Wooden propellers dent under screw heads. On this electric aircraft a part is needed between the heads and the outer face of each propeller's hub.

- Six M8 countersunk screws with 90° heads, 17.9 mm across, on a 60 mm circle about the propeller's axis.
- The hub has a 25 mm centre hole. Its flat outer face is about 64 mm wide across the blades and runs on along them.
- The heads must not stand proud.
- One propeller can pull 2.2 kN outward against this part, on top of the screws' clamping force. Torque is carried elsewhere.
- It spins at up to 2,800 rpm outdoors, and is taken off whenever the propeller is changed.
- 200 pieces a year.

What matters is area on the wood. One disc 82 mm across bears on about 3,800 mm² of the hub's flat. Six ordinary 16 mm washers would give under 900 mm².

I cut it from 6.35 mm 6061-T6 plate. That thickness takes a countersink 18 mm wide and 4.8 mm deep and still leaves 1.55 mm of straight hole below it. The heads then sit flush. Between neighbouring countersinks 12 mm of metal remains, and 2 mm at the rim.

The 25 mm centre hole matches the hub's. Outline and centre are laser-cut; the six 8.4 mm holes are drilled and countersunk in a jig, because the cone must be true to its hole. Tumbling takes the sharp edges off for the mechanic's hands.

The model, in build123d:

```python
"""Crush plate."""

import math
from build123d import *

SPIGOT_D = 25
PROP_PCD = 60
PLATE_D = 82
PLATE_T = 6.35
SINK_D = 18


def polar(r, angle):
    return r * math.cos(math.radians(angle)), r * math.sin(math.radians(angle))


def circle_of(pcd, count, start=0):
    return [polar(pcd / 2, start + 360 * k / count) for k in range(count)]


def at_height(points, z):
    return [(x, y, z) for x, y in points]


PROP_HOLES = circle_of(PROP_PCD, 6)


def crush_plate_sketch():
    with BuildSketch() as disc:
        Circle(PLATE_D / 2)
        Circle(SPIGOT_D / 2, mode=Mode.SUBTRACT)
    return disc.sketch


with BuildPart() as plate:
    extrude(crush_plate_sketch(), PLATE_T)
    with Locations(*at_height(PROP_HOLES, PLATE_T)):
        CounterSinkHole(8.4 / 2, SINK_D / 2, counter_sink_angle=90)

result = plate.part
```
